- Side member of a router's base, on which the gantry runs front to back. Two per machine, left and right: 1,000 a year.
- Datum: the lead screw's axis, x outward, y up. The end plates' inner faces are 512 apart.
- Four 24 mm rollers, grooved for a round track of 10 mm, run in the plane x = 0 with their axes at y ±15. Track centres are therefore at y ±29. Up to 230 N on one roller.
- Rollers, nut and screw heads fill the space from x = 10 in to x = -13.
- The gantry's 12 mm upright comes down from above between x 10 and 22. A bought rubber lip with a barbed bead, 1.75 wide and 3 deep, seals against it. The bead is held by a squeeze of 0.25 in its groove.
- A separate cover, held by the end plates, closes the outer side from x 23.2 to 38.
- The bed is 10 thick with its top at y 19, and enters 3.5 mm behind an inner face at x = -25.
- End plates bring M5 screws at (0, ±28), and M4 screws come at (-18.5, 23.5).
- Wood dust and metal chips all round.

At 512 m of bar a year a die pays, and one extruded section can be frame, track and the inner part of the dust cover at once. Its outer side stays open for the upright and is closed by the separate cover. The alloy is 6063-T6, anodised so that the tracks resist wear.

Two round ribs of 10 mm stand above and below the screw, 58 mm apart. The upper one hangs from the roof on a 3.5 mm web, and the lower one grows out of the 3 mm floor. Each has a 4.2 mm hole extruded through it, which only needs an M5 thread 14 mm deep at the ends. A smaller port takes the M4 screw.

The roof stops at x = 8.8, which leaves 1.2 mm beside the upright. It is 4.5 mm thick there to hold the groove for the seal's bead. On the inner side a groove 10.5 mm high takes the bed's edge, over a 2.5 mm lip. Both ends are alike, so the same piece turned end for end serves left and right.

The part in build123d (millimetres):

```python
"""Y rail."""

from build123d import *

core = {3: 2.5, 4: 3.3, 5: 4.2, 8: 6.8}  # tap drills
track_offset = 10  # plane of rollers and screw above the plate that carries them
rib_r = 5
rib_reach = 14  # roller axis to rib axis
rail_len, rail_in, rail_top, rail_bottom, rail_r = 512, -25, 46, -34, 16  # across: outward from the screw
rail_port_z, rail_small_port, port_thread = 28, (-18.5, 23.5), 14
clamp_grooves, clamp_groove_w, clamp_groove_depth = (22.5, 28, 33.5), 2.8, 2.5
seal_half = 10
seal_t = 1
bead_w = 1.5
bead_h = 3
seal_lip_gap = 1.2
barb_w = 0.4
barb_h = 1.4
bed_t, bed_top, bed_tongue, bed_play = 10, 19, 4, 0.5
upright_t = 12
y_rollers = (25.5, 15)  # half spacing along and across the track
web_half = 1.75
seal_mid = track_offset + upright_t / 2
rail_rib_z = y_rollers[1] + rib_reach


def outline(corners):
    """A face through corners (x, y) or (x, y, radius)."""
    with BuildSketch() as sketch:
        Polygon(*[c[:2] for c in corners], align=None)
        for x, y, r in (c for c in corners if len(c) > 2):
            fillet(sketch.vertices().sort_by_distance((x, y, 0))[0], r)
    return sketch.sketch


def prism(sketch, axis, start, end, mode=Mode.ADD):
    """Extrudes a sketch along an axis; it is drawn in the other two, in the order x, y, z."""
    plane, way = {"X": (Plane.YZ.offset(start), (1, 0, 0)), "Y": (Plane.XZ.offset(-start), (0, 1, 0)), "Z": (Plane.XY.offset(start), (0, 0, 1))}[axis]
    extrude(plane * sketch, amount=end - start, dir=way, mode=mode)


def holes(places, d, start, end, axis="Z"):
    """Round holes along an axis, between two levels."""
    with BuildSketch() as sketch:
        with Locations(*places):
            Circle(d / 2)
    prism(sketch.sketch, axis, min(start, end), max(start, end), Mode.SUBTRACT)


def bead(width=bead_w):
    """The groove for a slot seal's barbed bead, narrower than the bead so that it grips; x = 0 is the middle of the upright's slot."""
    root = -seal_half
    return [(root, seal_t), (root, barb_h - bead_h), (root - barb_w, barb_h - bead_h), (root, -bead_h), (root + width, -bead_h), (root + width, 0)]


def rail_section():
    lip, ledge = seal_mid - upright_t / 2 - seal_lip_gap, bed_top - bed_t
    with BuildSketch() as sketch:
        add(outline([(rail_in + 2, rail_bottom, 2), (0, rail_bottom), (0, rail_bottom + 3), (-20.5, rail_bottom + 3, 1.5), (-20.5, ledge - 4.5, 1), (-18.5, ledge - 2.5, 1),
                     (-18.5, rail_small_port[1]), (-20, rail_small_port[1] + 3), (-20, rail_top - 3, 12), (-web_half, rail_top - 3, 2), (-web_half, rail_rib_z + 3),
                     (web_half, rail_rib_z + 3), (web_half, rail_top - 4.5, 2), (lip, rail_top - 4.5, 1), (lip, rail_top), (rail_in, rail_top, rail_r),
                     (rail_in, ledge - 2.5, 0.5), (rail_in + 2, ledge - 2.5, 0.5)]))
        with Locations((0, rail_rib_z), (0, -rail_rib_z)):
            Circle(rib_r)
        with Locations(rail_small_port):
            Circle(4.2)
            Circle(core[4] / 2, mode=Mode.SUBTRACT)
        with Locations((0, rail_port_z), (0, -rail_port_z)):
            Circle(core[5] / 2, mode=Mode.SUBTRACT)
        with Locations((rail_in, ledge)):
            Rectangle(2 * bed_tongue, bed_t + bed_play, align=(Align.CENTER, Align.MIN), mode=Mode.SUBTRACT)
        with Locations(*[(rail_in, z) for z in clamp_grooves]):
            RectangleRounded(2 * clamp_groove_depth, clamp_groove_w, 0.5, mode=Mode.SUBTRACT)
        add(outline([(seal_mid + x, rail_top + z) for x, z in bead()]), mode=Mode.SUBTRACT)
    return sketch.sketch


def tapped_ends(places, d, length):
    holes(places, d, -length / 2, port_thread - length / 2)
    holes(places, d, length / 2 - port_thread, length / 2)


with BuildPart() as part:
    prism(rail_section(), "Z", -rail_len / 2, rail_len / 2)
    tapped_ends([(0, rail_port_z), (0, -rail_port_z)], 5, rail_len)
    tapped_ends([rail_small_port], 4, rail_len)

result = part.part
```
